- Bolts a lift under a vacuum chamber and carries one end of its bellows. Datum: the rear face, against a guide neck.
- Neck: pilot 31.95 mm across, 8 mm long, then a 30 mm tube to 64 mm; six M5 screws on a 78 mm circle reach 6.5 mm in; a 4 mm dowel at 29 mm radius stands out 4 mm.
- Chamber: recess 68 mm across and 10.5 mm deep, opening 50 mm; six M6 on the same circle, midway between the M5. Sealing face at 21 mm.
- Seal: fluoroelastomer ring 53.57 x 3.53 mm, testable with helium from outside.
- Bellows: weld lip 1 mm thick, 40 mm across, bored 35 mm, meeting at 62 mm.
- A sleeve, 46 mm inside, slides round it.
- 3,120 N along the axis; 30 N m tilt.
- The shop's lathes cannot groove an end face.
- 300 a year.

One piece from rim to weld leaves no joint between air and vacuum except the seal and the seam. It is 316L, for clean welding and vacuum, turned from bar to 95 mm.

The ring is 10 mm thick, with M5 threads and 6.6 mm holes in turn. A 67 mm step enters the recess and carries the seal. Its groove is 4.6 mm wide and 2.7 mm deep, which squeezes the cord by 24%. The inner wall is 54 mm across, so the rubber ring is stretched on and outside air presses it home. The groove is milled, since the lathe cannot reach it, and its floor polished. Two slots through the step's edge let helium in.

Above the step stands a 40 mm neck, bored 32, with 4 mm walls and 3 mm to the sleeve. At its end a relief 2 mm wide, down to 37 mm, leaves a 1 mm lip that melts evenly with the bellows' own. A 34.95 mm pilot centres the two.

The part in build123d (millimetres):

```python
"""Chamber flange."""

from build123d import *

PILOT = 0.05  # off a spigot that locates
LEAD = 0.5
EDGE = 0.3
FLANGE_D = 95
BOLT = 5
BOLT_PCD = 78
BOLTS = 6
PILOT_D = 32
DOWEL_D = 4
DOWEL_DEPTH = 7
FLANGE_DOWEL_R = 29
DOWEL_SLIP_HOLE = DOWEL_D + 0.3
FLANGE_T, STEP_D, SEAL_FACE = 10, 67, 21
RIM_GROOVE = (94, 4.5, 0.9)
LEAK_SLOT_W, LEAK_SLOT_LEN, LEAK_SLOT_DEPTH = 3, 8, 2.4  # let test helium reach the seal
MOUNT_HOLE = 6.6  # M6 into the chamber floor
CHAMBER_SEAL_D, CHAMBER_GROOVE_W, CHAMBER_GROOVE_DEPTH = 54, 4.6, 2.7
FLANGE_LEN = 62  # so long that the raised sleeve still covers every fold
WELD_D, WELD_LIP, WELD_ROOT, WELD_RELIEF = 40, 1, 37, 2
WELD_PILOT_D, WELD_PILOT_LEN = 35, 2
FLANGE_RELIEF = (WELD_ROOT, FLANGE_LEN - WELD_LIP - WELD_RELIEF, WELD_RELIEF)
FLANGE_SCREWS = (BOLT_PCD / 2, BOLTS, 0)
CHAMBER_SCREWS = (BOLT_PCD / 2, BOLTS, 90)
LEAK_SLOTS = (STEP_D / 2, 2, 120)
FLANGE_OUTSIDE = [(FLANGE_D, 0, LEAD), (FLANGE_D, FLANGE_T, LEAD), (STEP_D, FLANGE_T), (STEP_D, SEAL_FACE, LEAD),
                  (WELD_D, SEAL_FACE), (WELD_D, FLANGE_LEN), (WELD_PILOT_D - PILOT, FLANGE_LEN),
                  (WELD_PILOT_D - PILOT, FLANGE_LEN + WELD_PILOT_LEN, EDGE)]
FLANGE_INSIDE = [(PILOT_D, 0, 0.8), (PILOT_D, FLANGE_LEN + WELD_PILOT_LEN)]


def half_section(outside, inside=None):
    """The half section of a turned piece between its two contours."""
    corners = outside + (inside or [(0, outside[0][1]), (0, outside[-1][1])])[::-1]
    with BuildSketch(Plane.XZ, mode=Mode.PRIVATE) as section:
        Polygon(*[(d / 2, z) for d, z, *_ in corners], align=None)
        for d, z, *size in corners:
            if size:
                chamfer(section.vertices().sort_by_distance((d / 2, z, 0))[0], size[0])
    return section.sketch


def band(d, start, width, other_d):
    """The half section of a groove or a plain ring between two diameters."""
    low, high = sorted((d, other_d))
    return half_section([(high, start), (high, start + width)], [(low, start), (low, start + width)])


with BuildPart() as flange:
    revolve(half_section(FLANGE_OUTSIDE, FLANGE_INSIDE), Axis.Z)
    revolve(band(*RIM_GROOVE, FLANGE_D), Axis.Z, mode=Mode.SUBTRACT)
    revolve(band(*FLANGE_RELIEF, WELD_D), Axis.Z, mode=Mode.SUBTRACT)
    with BuildSketch(Plane.XY.offset(SEAL_FACE)):
        Circle(CHAMBER_SEAL_D / 2 + CHAMBER_GROOVE_W)
        Circle(CHAMBER_SEAL_D / 2, mode=Mode.SUBTRACT)
    extrude(amount=-CHAMBER_GROOVE_DEPTH, mode=Mode.SUBTRACT)
    with BuildSketch(Plane.XY.offset(SEAL_FACE)), PolarLocations(*LEAK_SLOTS):
        Rectangle(LEAK_SLOT_LEN, LEAK_SLOT_W)
    extrude(amount=-LEAK_SLOT_DEPTH, mode=Mode.SUBTRACT)
    with PolarLocations(*FLANGE_SCREWS):
        Hole(BOLT / 2)
    with PolarLocations(*CHAMBER_SCREWS):
        Hole(MOUNT_HOLE / 2)
    with Locations((FLANGE_DOWEL_R, 0, 0)):
        Hole(DOWEL_SLIP_HOLE / 2, DOWEL_DEPTH)

result = flange.part
```
